This upper shell closes a solar toy car by hand; with x from the nose, y from the midline and z from the ground in mm, it meets a lower shell at z 25 (x 1.5 to 166, 79 wide at x 115) that has a 1 mm high lip and ribbed 3 mm pegs at 31/±18, 85.5/±30.5 and 156.1/±31.4. It must bear on 2 mm axle journals at z 14 (22.5/±6.1 and 137.5/±32.1) through 5.4 x 1.85 guides with a notch 2.15 wide in the wall toward the wheel, keep a gear case below z 29.7 at 115/11, locate a canopy by 3 mm bores at x 32.5 and 87, hold two 7.5 x 3 wing-post tangs at 138.5/±16.5 that latch 9 below z 42.8, and pass a 5.8 x 4.5 plug between them. A hand leans on it with 60 N in 60 °C sun, the drive stays visible, and we need 50,000 a year.

The shell must join several neighbours, carry a hand and stay clear, so I mould it in transparent ABS. Everything inside hangs straight down from the deck and leaves the mould without slides.

The leaning load goes mostly to the axles, through four blades of 5 x 1.45 mm. Above its saddle, even one blade alone sees only 60 / 7.25 = 8 MPa, and ribs stiffen each against buckling. A saddle at each foot rides on the journal.

Six 5.5 mm tubes take the pegs, each tied to the side wall by a rib. A short rib over the gear case acts as its keeper.

The deck is 1.3 mm thick and crowned. Two sleeves with 1.5 mm walls grip the wing posts on crush ribs and end 9 mm down, where the posts latch. Between them an 8 x 6.5 mm hole passes the plug. Two ribbed pegs hold the canopy in a shallow recess. The bumps and fins are there for the spacecraft look, though the front fins also stop the wing's forward tilt.

The part in CadQuery (millimetres):

```python
"""Cover. The upper shell: pressed on the tray, it shuts in the axles and the gear case, and carries canopy and wing."""

import math
import cadquery as cq

WALL, RIB = 1.2, 1.2
DRAFT, RIB_DRAFT = 1.0, 0.6
LEAD_IN = 0.3
PEG_D, PEG_L, GRIP_L = 3.0, 5.0, 2.8  # seats are parallel over GRIP_L and drafted toward the mouth
CRUSH, RELIEF, CRUSH_ROOT, CRUSH_ANGLE = 0.25, 0.2, 0.4, 70.0  # interference and play across the fit, depth and angle of a rib
WHEEL_D = 28.0
WHEEL_W = 6.0
FRONT_X, REAR_X, TRACK = 22.5, 137.5, 52.0
AXLE_Z = WHEEL_D / 2
BEARING_D = 2.15
AXLE_LIFT = 0.1  # more play under the cover's saddles, where two mouldings add their tolerances
SEAM_Z = 25.0
SKIRT_Z = 27.0
SEAM_LINE = (SEAM_Z, 1.5, 115, 39.5, 3.35, 166.0, 37.8)
DOME_LINES = [
    (SKIRT_Z, 1.6, 115, 39.4, 3.35, 165.9, 37.7),
    (33.5, 5.5, 123, 37.3, 2.65, 162.5, 36.3),
    (40.0, 12.5, 132, 34.5, 2.15, 158.0, 34.0),
    (45.0, 20.0, 138, 32.0, 1.85, 154.0, 31.8),
]
TAIL_R = 4.0
SKIRT_T = 1.25
SEAM_BEVEL = 0.4  # both rims are broken, and leave a groove round the hull
DECK_SPINE = [(-5, 35.5), (25, 41.0), (55, 42.9), (90, 43.5), (130, 43.0), (170, 42.2)]
CROWN_R, DECK_T = 157.0, 1.3
BUMPS, BUMP_X, BUMP_PITCH, BUMP_Z, BUMP_D, BUMP_H = 5, 29.0, 13.2, 33.5, 8.5, 1.0
FINS = [(104.5, 19.5, 36.0), (131.0, 28.0, 36.0)]  # x, y, length
FIN_R, FIN_SUNK = 2.9, 0.5
POSTS = [(x, side * y) for x, y in ((31.0, 18.0), (85.5, 30.5), (156.1, 31.4)) for side in (-1, 1)]
TUBE_D = 5.5
TIE_T = 1.35
SLOT_W = WHEEL_W + 2.0
BLADE_W, BLADE_T, TONGUE_W, STIFFENER = 5.0, 1.45, 1.6, 2.0
BLADE_PLAY, BLADE_Z, SADDLE_R = 0.2, 14.6, 1.3
CHEEK_T = BLADE_T + 2 * (BLADE_PLAY + WALL)
CHEEK_Z = 18.0
CHEEK_Y = (SLOT_W + CHEEK_T) / 2
CHEEKS = [(x, side * y) for x, y in ((FRONT_X, CHEEK_Y), (REAR_X, TRACK / 2 + CHEEK_Y)) for side in (-1, 1)]
NOTCHES = [(x, y - math.copysign((CHEEK_T - WALL) / 2, y)) for x, y in CHEEKS]  # in the wall toward the wheel
RIM_OVALS = [(61.5, 0, 40.0, 16.6), (31.5, 0, 19.0, 6.9), (45.3, 15.3, 3.5, 9.4), (58.3, 16.8, 3.5, 9.4)]  # x, y, half sizes
RECESS_DEPTH = 0.35
RECESS_GAP = 1.0
CANOPY_PEGS = [(32.5, 45.0), (87.0, 46.0)]  # x, height of the tip
HINGE_X = 138.5
LEAD_GRIP = 1.6
LEAD_HOLE = (8.0, 6.5)  # passes the plug
LEAD_CLIPS, LEAD_CLIP_Z, LEAD_CLIP_L = [(149.0, 0.0), (110.0, -9.0)], 37.0, 4.0
SUPPORT_Y = 16.5
SUPPORT_T = 3.0
PAD_Z, TANG_W, TANG_L, SLEEVE_T = 42.8, 7.5, 9.0, 1.5  # the supports plug into sleeves under the deck
PRONG_ROOT = 1.8
CASE_Y = 11.0
CASE_H = 25.0
CASE_HALF = 7.0
CASE_MIDDLE = (-12.1, 2.9)
SEAT_PLAY = 0.2
SEAT_AT = (REAR_X + CASE_MIDDLE[0], CASE_Y)
SUMP_Z = AXLE_Z + CASE_MIDDLE[1] - CASE_H / 2 - SEAT_PLAY
KEEPER_AT, KEEPER_Z = (SEAT_AT[0] - 10.0, CASE_Y), SUMP_Z + CASE_H + 2 * SEAT_PLAY + AXLE_LIFT
ABOVE_ALL = 52.0  # clear of deck and canopy


def lean(height, angle=DRAFT):
    """How far a drafted face moves over that height."""
    return height * math.tan(math.radians(angle))


def placed(tool, places):
    """Copies of a solid, one at each point or location."""
    return cq.Workplane().pushPoints(places).eachpoint(lambda loc: tool.val().moved(loc))


def exit_point(solid, start, end):
    """Where the line from start, inside the solid, leaves it for the last time."""
    start = cq.Vector(*start)
    inside = cq.Edge.makeLine(start, cq.Vector(*end)).intersect(solid.val())
    return max((v.Center() for v in inside.Vertices()), key=lambda point: (point - start).Length)


def turned(*profile):
    """A solid of revolution about Z through (radius, z) points; both ends close on the axis."""
    points = [(0, profile[0][1]), *profile, (0, profile[-1][1])]
    return cq.Workplane("XZ").polyline(points).close().revolve(360, (0, 0, 0), (0, 1, 0))


def cone(d, z0, z1, angle=DRAFT):
    """A round boss or core, d across at z0, that narrows toward z1."""
    return turned((d / 2, z0), (d / 2 - lean(abs(z1 - z0), angle), z1))


def peg(d, z0, z1, lead=LEAD_IN):
    """A parallel peg with a chamfered tip at z1."""
    return turned((d / 2, z0), (d / 2, z1 - math.copysign(lead, z1 - z0)), (d / 2 - lead, z1))


def seat(d, z0, z1):
    """A bore that grips a peg: a chamfered mouth at z0, draft, and a parallel length that ends at z1."""
    way = math.copysign(1, z1 - z0)
    mouth = d / 2 + lean(abs(z1 - z0) - GRIP_L, 0.8)
    return turned((mouth + LEAD_IN, z0), (mouth, z0 + way * LEAD_IN), (d / 2, z1 - way * GRIP_L), (d / 2, z1))


def block(length, width, z0, z1, angle=DRAFT, radius=0.0):
    """A block of that size at z0 that narrows toward z1; a negative angle widens it."""
    sections = []
    for z, less in ((z0, 0), (z1, lean(abs(z1 - z0), angle))):
        section = cq.Sketch().rect(length - 2 * less, width - 2 * less)
        if radius:
            section = section.vertices().fillet(radius - less).reset()
        sections.append(section.moved(cq.Location((0, 0, z))))
    return cq.Workplane().placeSketch(*sections).loft(ruled=True)


def crush_rib(z0, z1):
    """A crush rib: its tip points along X, and stands past the mating face at x = 0."""
    half = (CRUSH / 2 + CRUSH_ROOT) * math.tan(math.radians(CRUSH_ANGLE / 2))
    points = [(CRUSH / 2, 0), (-CRUSH_ROOT, half), (-CRUSH_ROOT, -half)]
    return cq.Workplane(origin=(0, 0, z0)).polyline(points).close().extrude(z1 - z0)


def ribbed_peg(d, z0, z1):
    """A peg for a bore of that size, with three crush ribs all the way; its tip is at z1."""
    rib = crush_rib(z0, z1).val()
    ribs = cq.Workplane().polarArray(d / 2, 30, 360, 3).eachpoint(lambda loc: rib.moved(loc))
    return cone(d - RELIEF, z0, z1, RIB_DRAFT).union(ribs).intersect(peg(d + 2 * CRUSH, z0, z1, 2 * LEAD_IN))


def ribbed_pocket(length, width, z0, z1, pitch):
    """A pocket for a block of that size, with two crush ribs on each flank; its mouth is at z0."""
    flanks = [
        cq.Location((x, side * width / 2, 0), (0, 0, 1), -side * 90) for x in (-pitch / 2, pitch / 2) for side in (-1, 1)
    ]
    mouth = (
        cq.Workplane(origin=(0, 0, z0))
        .box(length + RELIEF + 2 * LEAD_IN, width + RELIEF + 2 * LEAD_IN, 5 * LEAD_IN)
        .edges("not |Z")
        .chamfer(2 * LEAD_IN)
    )
    return (
        cq.Workplane(origin=(0, 0, z0))
        .rect(length + RELIEF, width + RELIEF)
        .extrude(z1 - z0)
        .cut(placed(crush_rib(z0, z1), flanks))
        .union(mouth)
    )


def spindle_place(x, y, z, pitch, heading):
    """Pitched and then turned about Z."""
    return (
        cq.Location((x, y, z))
        * cq.Location((0, 0, 0), (0, 0, 1), heading)
        * cq.Location((0, 0, 0), (0, 1, 0), -pitch)
    )


def spindle(x, y, z, half, radius, pitch, heading):
    """A round body along X with pointed ends, pitched and then turned about Z."""
    solid = (
        cq.Workplane("XZ")
        .moveTo(-half, 0)
        .threePointArc((0, -radius), (half, 0))
        .close()
        .revolve(360, (0, 0, 0), (1, 0, 0))
    )
    return cq.Workplane(obj=solid.val().moved(spindle_place(x, y, z, pitch, heading)))


def spindle_room(x, y, z, half, radius, pitch, heading, less):
    """The hollow under a spindle whose wall is less thick, open straight down."""
    sweep_r = (half**2 + radius**2) / (2 * radius) - less
    radius -= less
    half = math.sqrt(radius * (2 * sweep_r - radius))
    place = spindle_place(x, y, z, pitch, heading)
    roof = (
        cq.Workplane()
        .moveTo(-half, 0)
        .threePointArc((0, radius), (half, 0))
        .close()
        .revolve(180, (0, 0, 0), (1, 0, 0))
    )
    lens = (
        cq.Workplane()
        .moveTo(-half, 0)
        .threePointArc((0, radius), (half, 0))
        .threePointArc((0, -radius), (-half, 0))
        .close()
    )
    face = cq.Face.makeFromWires(lens.val().moved(place))
    well = cq.Solid.extrudeLinear(face, cq.Vector(0, 0, -6))
    return cq.Workplane(obj=roof.val().moved(place)).union(cq.Workplane(obj=well))


def half_breadth(line, x):
    """The hull's half width at x: a superelliptic bow, then a slight taper to the tail."""
    _, nose, widest, half, fullness, tail, tail_half = line
    if x < widest:
        return half * math.sqrt(max(1 - ((widest - x) / (widest - nose)) ** fullness, 0))
    return half - (half - tail_half) * ((x - widest) / (tail - widest)) ** 2


def waterline(line, inset=0.0, drop=0.0):
    """The hull's plan at one height, moved in by inset and down by drop."""
    z, nose, tail, steps = line[0] - drop, line[1], line[5], 12
    side = []
    for k in range(1, steps + 1):
        x = nose + (tail - TAIL_R - nose) * (k / steps) ** 2
        way = cq.Vector(0.02, half_breadth(line, x + 0.01) - half_breadth(line, x - 0.01), 0).normalized()
        side.append((x + inset * way.y, half_breadth(line, x) - inset * way.x))
    points = [*((x, -y) for x, y in reversed(side)), (nose + inset, 0), *side]
    run = [math.copysign(abs(k) + k * k / 6, k) for k in range(-steps, steps + 1)]
    radius, (end_x, end_y) = TAIL_R - inset, side[-1]
    transom = (end_x + radius * (1 + way.y), end_y - radius * way.x)
    flank = cq.Edge.makeSpline([cq.Vector(*p, z) for p in points], parameters=run)
    corners = [
        cq.Edge.makeTangentArc(
            cq.Vector(end_x, s * end_y, z), cq.Vector(way.x, s * way.y, 0), cq.Vector(transom[0], s * transom[1], z)
        )
        for s in (1, -1)
    ]
    stern = cq.Edge.makeLine(cq.Vector(*transom, z), cq.Vector(transom[0], -transom[1], z))
    return cq.Wire.assembleEdges([flank, corners[0], stern, corners[1]])


def under_deck(lift=0.0):
    """All that lies under the deck's crowned surface, raised by lift."""
    reach = 45.0
    fall = CROWN_R - math.sqrt(CROWN_R**2 - reach**2)
    sections = [
        cq.Workplane("YZ", origin=(x, 0, 0))
        .moveTo(-reach, z + lift - fall)
        .threePointArc((0, z + lift), (reach, z + lift - fall))
        .lineTo(reach, lift)
        .lineTo(-reach, lift)
        .close()
        .val()
        for x, z in DECK_SPINE
    ]
    return cq.Workplane(obj=cq.Solid.makeLoft(sections))


deck = under_deck()


def deck_height(x, y):
    return exit_point(deck, (x, y, SEAM_Z), (x, y, ABOVE_ALL)).z


def dome(depth=0.0):
    """The cover's body from its rim up, at that fraction of the wall below the outer skin."""
    inset, drop = depth * WALL * 0.9, depth * WALL * 0.5
    rim = depth * SKIRT_T
    lines = [waterline(DOME_LINES[0], rim, drop), *(waterline(line, inset, drop) for line in DOME_LINES[1:])]
    skirt = [waterline(SEAM_LINE, rim)] if depth else [waterline(SEAM_LINE, SEAM_BEVEL), waterline(SEAM_LINE, 0, -SEAM_BEVEL)]
    return (
        cq.Workplane(obj=cq.Solid.makeLoft(lines))
        .intersect(under_deck(-depth * DECK_T))
        .union(cq.Workplane(obj=cq.Solid.makeLoft([*skirt, lines[0]], True)))
    )


hull = dome()


def canopy_recess(grow, depth):
    """All that lies over the canopy's plan, down to that depth under the deck's surface."""
    recess = cq.Workplane()
    for x, y, along, across in RIM_OVALS:
        places = [(x, y), (x, -y)] if y else [(x, y)]
        recess = recess.union(cq.Workplane().pushPoints(places).ellipse(along + grow, across + grow).extrude(ABOVE_ALL))
    return recess.cut(under_deck(-depth))


def bump():
    """A shallow round lens along Z whose rim lies inside the wall."""
    radius = (BUMP_D**2 / 4 + BUMP_H**2) / (2 * BUMP_H)
    return (
        cq.Workplane("YZ", origin=(0, 0, BUMP_H - radius))
        .sphere(radius)
        .intersect(cq.Workplane().cylinder(4.6 * BUMP_H, BUMP_D * 0.7))
    )


def bump_places():
    for side in (-1, 1):
        for k in range(BUMPS):
            x = BUMP_X + k * BUMP_PITCH
            point = exit_point(hull, (x, 0, BUMP_Z), (x, side * 60, BUMP_Z))
            spot = cq.Vertex.makeVertex(*point.toTuple())
            skin = min(hull.faces().vals(), key=lambda face: face.distance(spot))
            yield cq.Plane(origin=point, normal=skin.normalAt(point)).location


def fin_places():
    for x, y, length in FINS:
        front, back = (deck_height(x + end * length / 2, y) for end in (-1, 1))
        for side in (-1, 1):
            yield x, side * y, (front + back) / 2 - FIN_SUNK, length / 2, FIN_R, math.degrees(math.atan2(back - front, length)), 0


saddle_z = AXLE_Z + BEARING_D / 2 + AXLE_LIFT - SADDLE_R
sockets = [(HINGE_X, -SUPPORT_Y), (HINGE_X, SUPPORT_Y)]
fins = list(fin_places())

# Tubes for the tray's pegs, each tied to the side by a rib
fittings = (
    cq.Workplane()
    .union(placed(block(TIE_T, 16, SKIRT_Z, ABOVE_ALL, -RIB_DRAFT), [(x, y + math.copysign(8, y)) for x, y in POSTS]))
    .union(placed(cone(TUBE_D, SEAM_Z, ABOVE_ALL, -RIB_DRAFT), POSTS))
    .cut(placed(seat(PEG_D, SEAM_Z, SEAM_Z + PEG_L), POSTS))
    .cut(placed(cone(PEG_D - 0.2, SEAM_Z + PEG_L, ABOVE_ALL), POSTS))
)
# Ribbed blades that ride on the axles, and the keeper over the gear case
tongues = [(x, y + math.copysign(2 * BLADE_PLAY, y)) for x, y in NOTCHES]
stiffeners = [(x, y + math.copysign(STIFFENER / 2, y)) for x, y in CHEEKS if x == FRONT_X]
ties = [(x, y + math.copysign(5, y)) for x, y in CHEEKS if x == REAR_X]
fittings = (
    fittings.union(placed(block(BLADE_W, BLADE_T, BLADE_Z, ABOVE_ALL, -RIB_DRAFT), CHEEKS))
    .union(placed(block(TONGUE_W, WALL + 2 * BLADE_PLAY, BLADE_Z, ABOVE_ALL, -RIB_DRAFT), tongues))
    .cut(placed(cq.Workplane("XZ").cylinder(2 * CHEEK_T, SADDLE_R), [(x, y, saddle_z) for x, y in CHEEKS]))
    .union(placed(block(RIB, STIFFENER, CHEEK_Z + 0.4, ABOVE_ALL, -RIB_DRAFT), stiffeners))
    .union(placed(block(RIB, 10, SKIRT_Z, ABOVE_ALL, -RIB_DRAFT), ties))
    .union(placed(block(RIB, 2 * CASE_HALF - 4, KEEPER_Z, ABOVE_ALL, -RIB_DRAFT), [KEEPER_AT]))
)
# Clips that hold the lead clear of wheels and axle
clips = [(x, y + side * (LEAD_GRIP + RIB) / 2) for x, y in LEAD_CLIPS for side in (-1, 1)]
fittings = fittings.union(placed(block(LEAD_CLIP_L, RIB, LEAD_CLIP_Z, ABOVE_ALL, -RIB_DRAFT), clips))

room = dome(1.0)
for fin in fins:
    room = room.union(spindle_room(*fin, WALL))
room = room.cut(canopy_recess(RECESS_GAP + WALL, RECESS_DEPTH + DECK_T)).cut(fittings)

cover = hull.union(placed(bump(), list(bump_places())))
for fin in fins:
    cover = cover.union(spindle(*fin))
below_seam = cq.Workplane().box(400, 400, SEAM_Z, centered=(True, True, False))
cover = cover.cut(canopy_recess(RECESS_GAP, RECESS_DEPTH)).cut(room).union(fittings.intersect(below_seam))
# Pegs for the canopy
for x, tip in CANOPY_PEGS:
    cover = cover.union(placed(ribbed_peg(PEG_D, deck_height(x, 0) - DECK_T, tip), [(x, 0)]))
# Sockets for the wing supports, and the way for the lead
sleeve = block(TANG_W + 2 * SLEEVE_T, SUPPORT_T + 2 * SLEEVE_T, PAD_Z - TANG_L, PAD_Z - 1.2, -RIB_DRAFT, 1.0)
pad = block(TANG_W + 2 * SLEEVE_T + 0.6, SUPPORT_T + 2 * SLEEVE_T + 0.6, PAD_Z - 1.5, PAD_Z, 5, 1.2)
pocket = ribbed_pocket(TANG_W, SUPPORT_T, PAD_Z, PAD_Z - GRIP_L, TANG_W - PRONG_ROOT)
tang_room = block(TANG_W + RELIEF, SUPPORT_T + RELIEF, PAD_Z - GRIP_L, PAD_Z - TANG_L, -RIB_DRAFT)
cover = (
    cover.union(placed(sleeve, sockets))
    .union(placed(pad, sockets))
    .cut(placed(pocket, sockets))
    .cut(placed(tang_room, sockets))
    .cut(placed(block(*LEAD_HOLE, PAD_Z - 4, PAD_Z + 2, 0, 1.5), [(HINGE_X, 0)]))
)

result = cover
```
